When a child forces the legs of our walking toy, the gears must be spared. A loose acetal gear is pressed by a spring, 8.6 N plus 3.3 N per mm of lift, onto the piece wanted here, which turns with the crankshaft. It must hold the stalled motor's 71 N mm and slip well before 150 N mm, where gear teeth bend.

Measured along the shaft from the gear's notched face:
- Gear: twelve radial notches, 0.7 mm deep, from radius 3.2 to 5.6 mm, 1.24 mm wide at the face, flanks at 55° to it. A moulding scar may stand round its bore, within 5.5 mm diameter and up to 0.5 mm high.
- Shaft: steel hexagon, 3 mm across flats.
- Crank hub: about 6 mm across, its end at 3.7 mm; it takes the spring's thrust.
- The other gears leave a radius of 8 mm.

It runs in light grease. 30,000 a year.

Slip torque is spring force times tooth radius times the flank's effect. Twelve teeth from radius 3.4 to 5.3 mm have a mean of 4.35 mm. With 55° flanks and friction of 0.2 that gives 8.6 × 4.35 × tan 66° = 84 N mm, and 103 at the top of the climb, both between the limits. Grease could lower it, so it is to be tested.

PA6 is tough under repeated clicking, and runs better on an acetal gear than acetal would. It is injection moulded, with teeth and hexagon on the same side of the tool so that they stay true to each other.

The teeth are 0.7 mm high with a 0.4 mm land. With the flanks seated, the faces stay 0.1 mm apart and the teeth clear the notch floors, so the flanks carry all the load. A 6 mm pocket, 0.5 mm deep, clears the gear's scar. The toothed disc is 11 mm across, and a 6.6 mm hub carries the thrust to the crank. The hexagon is 3.06 mm, an easy slide on the shaft.

CAD program (build123d, mm):

```python
"""Clutch dog. Keyed by the hexagon; its hub stands on the crank's hub.

z = 0 is the disc's toothed face, 0.1 mm from the gear's notched face. The teeth point down to the gear; z runs up to the crank.
"""

from math import atan2, copysign, cos, radians, sin, sqrt, tan
from build123d import *

DRAFT = 1.0
PIN_DRAFT = 0.6  # only a default: disc and hub are given 2 degrees
FIRST_GEAR_Z = -1.3  # a neighbouring gear; this, CRANK_GEAR_Z, DOG_Z and CRANK_END count along the shaft from the toy's middle
CRANK_GEAR_Z = FIRST_GEAR_Z + 1
CRANK_GEAR_W = 2.6
DOG_D, DOG_T, DOG_HUB_D, DOG_GAP = 11, 1.7, 6.6, 0.1  # overload clutch: forced legs click over at about 90 N mm
DOG_TEETH, DOG_TEETH_IN, DOG_TOOTH_H, DOG_LAND, DOG_FLANK = 12, 3.4, 0.7, 0.4, 55
GATE_ROOM = 0.5
DOG_POCKET_D = 6
SHAFT_AF = 3
SLIP_FIT = 0.06
CRANK_END = 6


def polar(length, angle, start=(0, 0)):
    return start[0] + length * cos(radians(angle)), start[1] + length * sin(radians(angle))


DOG_Z = CRANK_GEAR_Z + CRANK_GEAR_W + DOG_GAP


def slope(angle):
    return tan(radians(angle))


def rounded_path(corners, inset=0, closed=True):
    """Lines and arcs through corners (x, y, radius), moved to their left by inset."""
    points, runs = [Vector(c[0], c[1]) for c in corners], []
    for k, point in enumerate(points):
        a, b = (point - points[k - 1]).normalized(), (points[(k + 1) % len(points)] - point).normalized()
        if not closed and k in (0, len(points) - 1):
            a = b = a if k else b
        turn = atan2(a.cross(b).Z, a.dot(b))
        point = point + Vector(-a.Y - b.Y, a.X + b.X) * (inset / (1 + a.dot(b)))
        if corners[k][2]:
            r = max(corners[k][2] - inset * copysign(1, turn), 0.6)
            cut = r * tan(abs(turn) / 2)
            runs.append([point - a * cut, point + (b - a).normalized() * r * (1 / cos(turn / 2) - 1), point + b * cut])
        else:
            runs.append([point])
    with BuildLine() as path:
        for k, run in enumerate(runs):
            if len(run) == 3:
                ThreePointArc(*run)
            if closed or k < len(runs) - 1:
                Line(run[-1], runs[(k + 1) % len(runs)][0])
    return path.wire()


def outline(corners, inset=0):
    return Face(rounded_path(corners, inset))


def ring_of(at, r, count, angle=0):
    return [(*polar(r, angle + k * 360 / count, at), 0) for k in range(count)]


def pin(at, d, z0, z1, draft=PIN_DRAFT):
    """A round boss or hole, d across at z0; it narrows toward z1, or widens if the draft is negative."""
    plane, length = Plane((at[0], at[1], z0), z_dir=(0, 0, z1 - z0)), abs(z1 - z0)
    return Solid.make_cone(d / 2, d / 2 - length * slope(draft), length, plane) if draft else Solid.make_cylinder(d / 2, length, plane)


def lead_in(at, d, z, way, size=0.3):
    """The chamfer at the mouth z of a hole that runs toward way."""
    return pin(at, d + 2 * size + 0.2, z - 0.1 * way, z + (size + 0.1) * way, 45)


def hexagon(across):
    return outline(ring_of((0, 0), across / sqrt(3), 6))


def dog_tooth(high, r0, r1):
    """A radial ridge that hangs below z = 0; a higher one has the same flanks."""
    root = DOG_LAND / 2 + DOG_TOOTH_H / slope(DOG_FLANK)
    tip = root - high / slope(DOG_FLANK)
    with BuildPart() as tooth:
        with BuildSketch(Plane.YZ.offset(r0)):
            Polygon((-root, 0), (-tip, -high), (tip, -high), (root, 0), align=None)
        extrude(amount=r1 - r0)
    return tooth.part


tooth, end = dog_tooth(DOG_TOOTH_H, DOG_TEETH_IN, DOG_D / 2 - 0.2), CRANK_END - DOG_Z
with BuildPart() as dog:
    add([pin((0, 0), DOG_D, 0, DOG_T, 2), pin((0, 0), DOG_HUB_D, DOG_T, end, 2)])
    with PolarLocations(0, DOG_TEETH):
        add(tooth)
    extrude(hexagon(SHAFT_AF + SLIP_FIT), end, dir=(0, 0, 1), mode=Mode.SUBTRACT)
    add([lead_in((0, 0), SHAFT_AF, end, -1, 0.4), pin((0, 0), DOG_POCKET_D, 0, GATE_ROOM, DRAFT)], mode=Mode.SUBTRACT)

result = dog.part
```
